- Job: hold two battery packs against a mounting plate in the back unit of a worn gait trainer.
- Datum: the point on the plate midway between the packs; x across, y up, z away from the plate.
- Packs: each 72 × 96 × 58 mm (x, y, z) and 720 g, side by side and touching, with 4 mm rounded long edges. Ribs below them and a beam above them stop them at y = ±48.
- The packs' leads leave their outer faces above y = +32; keep that zone clear.
- Plate: 5 mm thick, with M4 threads at x = ±88, y = −8 and +16. It is free to x = ±100.
- Other cables cross 65 mm above the plate.
- Load: a fall of the wearer, taken as 20 g on both packs, about 280 N away from the plate.
- The packs must come out with a hand tool.
- Dry, indoors. 50 a year.

One band over both packs needs four screws and no loose pieces. It is a hat shape, laser-cut from 2 mm 5052-H32 sheet and folded four times; this alloy takes the 2 mm inside bends.

The inside is 145.2 mm wide and 59 mm high, so the packs have 0.6 mm at each side and 1 mm under the top. Folded sheet can stray by 0.5 mm: with 0.1 mm at each side and the top right on the packs, a narrow band would not go over them, and a high one would leave them loose. A 2 mm strip of soft foam, stuck under the top, fills the 0.5 to 1.5 mm that is left there and holds the packs down. The packs' 4 mm edges clear the bends. The top stands 61 mm above the plate, under the crossing cables.

The band is 40 mm wide and runs from y = −16 to +24. That covers both screw rows and stays 8 mm short of the leads. The feet end at x = ±97.

Holes of 5 mm give the M4 screws 0.5 mm of play each way for folding errors. In a fall the feet pry on their outer ends, 23 mm from the leg and 9 mm from the screws, so each screw sees up to 280 / 4 × 23 / 9, about 180 N. That is little for an M4.

That fall sets the sheet's thickness. The load bends the band's top with 280 × 144 / 8 = 5.0 N m, of which the folds take about 2. The other 3 N m make about 110 MPa in a section of 40 × 2² / 6 = 27 mm³, and 5052-H32 is sure of 160 MPa. Sheet of 1.5 mm has only 15 mm³ and would see 200 MPa.
 Tumbling takes off the sharp edges, and the part stays uncoated.

The model, in OpenSCAD:

```openscad
// Battery strap. The origin lies on the plate, 24 mm below the point midway between the packs; x across, y up, z away from the plate.

$fn = 96;
eps = 0.01;

BATTERY = [72, 96, 58];
BATTERY_AT = [[-36, 24], [36, 24]];
STRAP_T = 2;
STRAP_Y = [8, 48];
STRAP_HOLE_D = 5;
BATTERY_SCREWS = [for (x = [-88, 88], y = [16, 40]) [x, y]];

STRAP_INSIDE = BATTERY_AT[1][0] + BATTERY[0] / 2 + 0.6;  // the play takes up folding errors
STRAP_END = 97;

t = STRAP_T;
top = BATTERY[2] + 1;  // a 2 mm foam strip, not drawn, is squeezed in here

// A symmetric outline from its right half.
function both_sides(points) = concat(
    points,
    [for (i = [len(points) - 1 : -1 : 0]) [-points[i][0], points[i][1], points[i][2]]]
);

function xy(p) = [p[0], p[1]];
function unit(v) = v / norm(v);

// The arc that rounds the right-angled corner p between its neighbours.
function corner(before, p, after) =
    let (
        r = p[2],
        a = unit(xy(before) - xy(p)),
        b = unit(xy(after) - xy(p)),
        centre = xy(p) + r * (a + b),
        steps = $fn / 4
    )
    [for (i = [0 : steps]) centre - r * (b * cos(90 * i / steps) + a * sin(90 * i / steps))];

// A polygon with right-angled corners; the third number rounds that corner.
module outline(points) {
    n = len(points);
    polygon([
        for (i = [0 : n - 1])
            each points[i][2] > 0
                ? corner(points[(i + n - 1) % n], points[i], points[(i + 1) % n])
                : [xy(points[i])]
    ]);
}

module holes(d, points, start, end) {
    for (p = points)
        translate([p[0], p[1], start - eps])
            cylinder(d = d, h = end - start + 2 * eps);
}

module strap() {
    difference() {
        translate([0, STRAP_Y[1], 0])
            rotate([90, 0, 0])
                linear_extrude(height = STRAP_Y[1] - STRAP_Y[0])
                    outline(both_sides([
                        [STRAP_INSIDE, top, t],
                        [STRAP_INSIDE, 0, 2 * t],
                        [STRAP_END, 0, 0],
                        [STRAP_END, t, 0],
                        [STRAP_INSIDE + t, t, t],
                        [STRAP_INSIDE + t, top + t, 2 * t]
                    ]));
        holes(STRAP_HOLE_D, BATTERY_SCREWS, 0, t);
    }
}

strap();
```
